Design the piece that carries a stepper motor on the end of a linear module. Heights count from the underside of the module's profile, widths from its centreline.

The profile's end face is 40 x 15 mm, with two M5 threads 14 mm deep at ±10 mm, 8 mm up. The motor axis is 45 mm up. The motor is a NEMA 23: 56.4 mm square, four holes on a 47.14 mm square, pilot 38.1 x 1.6 mm, shaft 8 mm and 25 mm long. Its M4 screws come from the motor's side through a 5 mm flange. On the shaft goes a coupling hub that starts 4 mm inside the profile's end face and needs at least 10 mm of shaft.

The motor weighs 0.7 kg and gives up to 1.2 N m; screw thrust is taken elsewhere. The bench is 6 mm below the profile. Other parts pass 40 mm to either side. We build 1,200 a year.

The shaft sets the thickness. Of its 25 mm, 4 mm are lost before the hub, so a 10 mm plate leaves 11 mm inside it. 10 mm is also a stock flat bar size, and 6061-T6 mills and taps well.

The plate is 58 x 74 mm. That puts 5.4 mm of metal between the centres of the outer motor holes and the edges, and its lower edge is level with the profile's underside, clear of the bench. The bore of 38.2 mm centres the motor on its pilot. The four holes are tapped M4 right through, as the screws come from the motor's side.

Two M5 cap screws hold the plate to the profile. Their heads sink 5.2 mm into the outer face. The motor's 1.2 N m puts about 60 N on each, over their 20 mm spacing. Both rims are chamfered 0.5 mm, and the plate is anodised black.

The model, in build123d:

```python
"""Motor plate."""

from build123d import *

def grid(along, across):
    """The four corners of a hole pattern."""
    return [(i * along / 2, j * across / 2) for i, j in ((-1, -1), (1, -1), (1, 1), (-1, 1))]


UPRIGHT = (Align.CENTER, Align.MIN)
EDGE = 0.5
CLEAR = {3: 3.4, 4: 4.5, 5: 5.5}  # ISO 273 clearance holes
SINK = {4: (8, 4.5), 5: (9.5, 5.2)}  # counterbores for ISO 4762 heads: diameter, depth
PORTS = [(-10, 8), (10, 8)]
AXIS = 45  # height of the ball screw
PLATE = 10
MOTOR_PLATE_W, MOTOR_PLATE_H, MOTOR_BORE = 58, 74, 38.2
MOTOR_HOLES = grid(47.14, 47.14)


def slab(outline, thickness):
    """A plate with both rims chamfered."""
    with BuildPart() as plate:
        extrude(outline, amount=thickness)
        chamfer(plate.faces().filter_by(Axis.Z).edges(), EDGE)
    return plate.part


with BuildSketch() as outline:
    RectangleRounded(MOTOR_PLATE_W, MOTOR_PLATE_H, 1.5, align=UPRIGHT)
with BuildPart() as plate:
    add(slab(outline.sketch, PLATE))
    with Locations((0, AXIS)):  # NEMA 23 mount, tapped M4
        Hole(MOTOR_BORE / 2)
        with Locations(*MOTOR_HOLES):
            Hole(4 / 2)
    with Locations(Plane.XY.offset(PLATE)), Locations(*PORTS):
        CounterBoreHole(CLEAR[5] / 2, SINK[5][0] / 2, SINK[5][1])

result = plate.part
```
